Design the swinging front arm of a drone frame, one piece for left and right, 4,000 a year. The origin is the pivot axis, x runs outward and y forward, in mm.

Two flat plates 15 apart clamp the arm through an M3 pivot bolt with 600 N. In flight an M3 lock screw stands at (−29.5, 9.15), and the heel must bear on it. The other stop is an upright face through (−32.5, −7.6), running inboard and forward at 28° to the arm. With the screw out, the arm swings back 118°, and its heel must pass a 6 mm post standing 38.6 from the pivot.

A motor pair sits about 235 out, on two M3 screws 33 to 34 apart along the arm. It lifts 13 N. Its six 3.5 mm leads run inside to the heel and must stay lying when the arm folds.

Expect damp grass, and 20 N knocks sideways at the tip.

Leads inside and plates 15 mm apart point to a 15 mm square tube. With a 1 mm wall, the pivot bolt leaves a lane 5 mm wide on each side, enough for three leads. Thrust makes only 15 MPa at the bolt hole, so extruded 6063-T6 is ample. It is sawn to 290 mm, drilled and milled, then clear anodised against damp.

The heel runs 34 mm past the pivot. That reaches the lock screw, and its corner sweeps 34.8 mm where the post begins at 35.6. A flat on the rear corner, cut at 28°, lies along the stop face instead of meeting it on an edge.

The heel's rear wall is open, 11 mm high, to 7 mm short of the pivot, so the heel swings off the leads. The opening's edges are chamfered. At the tip, a hole 37 mm from the end and an open slot accept either mount spacing. Rolled over, the arm fits the other side.

CAD program (CadQuery, mm):

```python
"""Arm. A folding arm. Its heel is open to the rear, so it swings away from the motor leads and leaves them lying between pivot and hub."""

import math
import cadquery as cq

SCREW_HOLE = 3.2
TUBE, TUBE_CORNER = 15, 0.5
TUBE_WALL, TUBE_FILLET = 1, 0.4
ARM_REACH = 256  # pivot to tip
ARM_HEEL, HEEL_LEAD = 34, 0.5  # pivot to inner end, and the chamfer by which it slides between the plates
MOUNT_HOLE, MOUNT_SLOT = 37, 5  # from the tip: takes the 33 to 34 mm cross mount of a 28 mm outrunner
OPEN_ANGLE = 118  # swing from flight to folded
STOP_FLAT = 1.5  # along the heel's rear corner, which lies flat on the stop face
LEAD_WAY, LEAD_WAY_END = 11, 7  # the motor leads' opening in the heel's rear wall: its height, and its end short of the pivot
EDGE = 0.3  # chamfer on the leads' opening
SIDES = (1, -1)


def both_sides(points):
    return [(x, side * y) for side in SIDES for x, y in points]


ARM_HOLES = [(0, 0), (ARM_REACH - MOUNT_HOLE, 0)]
STOP_FACE = [(STOP_FLAT - ARM_HEEL, -TUBE / 2), (-ARM_HEEL, STOP_FLAT * math.tan(math.radians(OPEN_ANGLE - 90)) - TUBE / 2)]


def rounded_bar(width, corner):
    """A square bar along x, from the arm's heel to its tip."""
    return (
        cq.Workplane("YZ", origin=(-ARM_HEEL, 0, 0))
        .rect(width, width)
        .extrude(ARM_HEEL + ARM_REACH)
        .edges("|X")
        .fillet(corner)
    )


def drilled_tube(holes):
    """An arm along x, with its pivot bolt at the origin and the motor mount at its tip."""
    tube = rounded_bar(TUBE, TUBE_CORNER).cut(rounded_bar(TUBE - 2 * TUBE_WALL, TUBE_FILLET))
    bolts = cq.Workplane("XY").pushPoints(holes).circle(SCREW_HOLE / 2).extrude(TUBE, both=True)
    mount_slot = (
        cq.Workplane("XY")
        .center(ARM_REACH, 0)
        .slot2D(2 * MOUNT_SLOT + SCREW_HOLE, SCREW_HOLE)
        .extrude(TUBE, both=True)
    )
    heel_lead = (
        cq.Workplane("XZ")
        .pushPoints(both_sides([(-ARM_HEEL, TUBE / 2)]))
        .polygon(4, 2 * HEEL_LEAD)
        .extrude(TUBE, both=True)
    )
    return tube.cut(bolts).cut(mount_slot).cut(heel_lead)


lead_way = (
    cq.Workplane("XZ")
    .center(-ARM_HEEL, 0)
    .slot2D(2 * (ARM_HEEL - LEAD_WAY_END), LEAD_WAY)
    .extrude(TUBE)
)
stop = (
    cq.Workplane("XY")
    .polyline([(-ARM_HEEL, -TUBE / 2), *STOP_FACE])
    .close()
    .extrude(TUBE, both=True)
)

# the opening's rims on the outside and inside of the rear wall
lead_way_rims = cq.selectors.BoxSelector(
    (EDGE - ARM_HEEL, -TUBE / 2 - 0.1, -LEAD_WAY / 2 - 0.1),
    (0.1 - LEAD_WAY_END, TUBE_WALL - TUBE / 2 + 0.1, LEAD_WAY / 2 + 0.1),
)

arm = (
    drilled_tube(ARM_HOLES)
    .cut(lead_way)
    .edges("not |Y")
    .edges(lead_way_rims)
    .chamfer(EDGE)
    .cut(stop)
)

result = arm
```
